This upright wall in a bench analyser carries the left end of the optical plate and the whole syringe pump. Sizes are from the bench under the cabinet's middle: x right, y back, z up.
- Outer face at x = -215; floor at z = 17; plate mounts stand at z = 270.
- Bulkhead meets it at y = -12, rear panel at y = 198.8.
- M4 screws at x = -202: floor y 10 and 180; bulkhead z 85 and 230; rear panel z 45 and 250; plate mounts y 10 and 165, screwed from below.
- The pump goes in from the left as a unit, on M4 screws at y 41 and 125, z 46 and 238. Its inner parts fill y 56 to 116.5, z 33 to 232.2.
- A grommet for tubes, which needs a 25 mm hole, at y 15, z 235.
- Load: about 30 N from the plate, 10 N from the pump.
- 400 a year.

The wall has to meet four neighbours at right angles, so it is one pan of 2 mm galvanised steel, laser-cut and folded, with a 22 mm flange on every edge. The flanges take the screws at x = -202 without any brackets, and they stop short of each other so that the corners can fold.

The pump needs a large window: 69 x 204 mm, which clears its inner parts by 1 mm at the tightest side. That leaves a strip only 14 mm high under the window. The bottom flange stiffens it, and it is screwed to the floor. The strips in front and behind are 60 and 81 mm wide and carry the 40 N easily.

Two millimetres is too thin for a good M4 thread, so floor, bulkhead, rear and pump screws get 5.4 mm holes for clinch nuts. The mount screws pass through 4.5 mm clearance holes, since their thread is in the mounts.

The part in FreeCAD (millimetres):

```python
"""Left wall."""

import math

import FreeCAD as App
import Part
from FreeCAD import Vector

UP, RIGHT, FRONT, BACK = Vector(0, 0, 1), Vector(1, 0, 0), Vector(0, -1, 0), Vector(0, 1, 0)
CLEAR = {3: 3.4, 4: 4.5}
CLINCH_D = 5.4

FACE = 205
WALL = 3
BAY_Y = -15
FOOT_H = 12
SHEET, BEND_R, FLANGE = 2, 4, 22  # BEND_R: outside
FLOOR_Z = FOOT_H + WALL
FLOOR_TOP = FLOOR_Z + SHEET
WALL_X, WALL_Y, WALL_TOP = 215, (BAY_Y + WALL, FACE - 6.2), 270
FLANGE_X = WALL_X - 13
WALL_SCREWS = [Vector(-FLANGE_X, y, FLOOR_Z) for y in (10, 180)]
BULKHEAD_SCREWS = [Vector(-FLANGE_X, WALL_Y[0] - SHEET, z) for z in (85, 230)]
REAR_Y = WALL_Y[1] + SHEET
REAR_SCREWS = [Vector(-FLANGE_X, REAR_Y, z) for z in (45, 250)]
GROMMETS = [Vector(-WALL_X, 15, 235)]
PUMP = Vector(-WALL_X, 83, 211)
PUMP_T = 6
PUMP_WINDOW = (69, -180, 24)
PUMP_SCREWS = [PUMP + Vector(-PUMP_T, y, z) for y in (-42, 42) for z in (-165, 27)]
MOUNT_SCREWS = [Vector(-FLANGE_X, y, WALL_TOP - SHEET) for y in (10, 165)]


def drill(places, way, d, depth):
    """Cylinders to cut, starting at places and running along way."""
    return [Part.makeCylinder(d / 2, depth, place, way) for place in places]


def channel(across, a0, a1, along, b0, b1):
    """Wall sheet with a flange at a0 and at a1, by its outside sizes, running from b0 to b1."""

    def point(a, height):
        return across * a + along * b0 + RIGHT * (height - WALL_X)

    def line(p, q):
        return Part.LineSegment(point(*p), point(*q)).toShape()

    def arc(p, q, r):
        # The bend's centre lies BEND_R in from a0 or a1, and BEND_R in from the outer face
        reach = r * math.sqrt(0.5)
        low = p[0] < (a0 + a1) / 2
        middle = (a0 + BEND_R - reach if low else a1 - BEND_R + reach, BEND_R - reach)
        return Part.Arc(point(*p), point(*middle), point(*q)).toShape()

    inner_r = BEND_R - SHEET
    section = Part.Wire([
        line((a0, FLANGE), (a0, BEND_R)),
        arc((a0, BEND_R), (a0 + BEND_R, 0), BEND_R),
        line((a0 + BEND_R, 0), (a1 - BEND_R, 0)),
        arc((a1 - BEND_R, 0), (a1, BEND_R), BEND_R),
        line((a1, BEND_R), (a1, FLANGE)),
        line((a1, FLANGE), (a1 - SHEET, FLANGE)),
        line((a1 - SHEET, FLANGE), (a1 - SHEET, BEND_R)),
        arc((a1 - SHEET, BEND_R), (a1 - BEND_R, SHEET), inner_r),
        line((a1 - BEND_R, SHEET), (a0 + BEND_R, SHEET)),
        arc((a0 + BEND_R, SHEET), (a0 + SHEET, BEND_R), inner_r),
        line((a0 + SHEET, BEND_R), (a0 + SHEET, FLANGE)),
        line((a0 + SHEET, FLANGE), (a0, FLANGE)),
    ])
    return Part.Face(section).extrude(along * (b1 - b0))


# The flanges stop short of the corners by the bend
wall = channel(BACK, *WALL_Y, UP, FLOOR_TOP + BEND_R, WALL_TOP - BEND_R)
wall = wall.fuse(channel(UP, FLOOR_TOP, WALL_TOP, BACK, WALL_Y[0] + BEND_R, WALL_Y[1] - BEND_R)).removeSplitter()

width, z0, z1 = PUMP_WINDOW
window = Part.makeBox(SHEET, width, z1 - z0, PUMP + Vector(0, -width / 2, z0))
window = window.makeFillet(3, [e for e in window.Edges if e.BoundBox.XLength > SHEET / 2])

wall = wall.cut([
    window,
    *drill(WALL_SCREWS, UP, CLINCH_D, 8),
    *drill(BULKHEAD_SCREWS, BACK, CLINCH_D, 8),
    *drill(REAR_SCREWS, FRONT, CLINCH_D, 8),
    *drill(PUMP_SCREWS, RIGHT, CLINCH_D, 8),
    *drill(MOUNT_SCREWS, UP, CLEAR[4], SHEET),
    *drill(GROMMETS, RIGHT, 25, SHEET),
])

result = wall.removeSplitter()
Part.show(result)
```
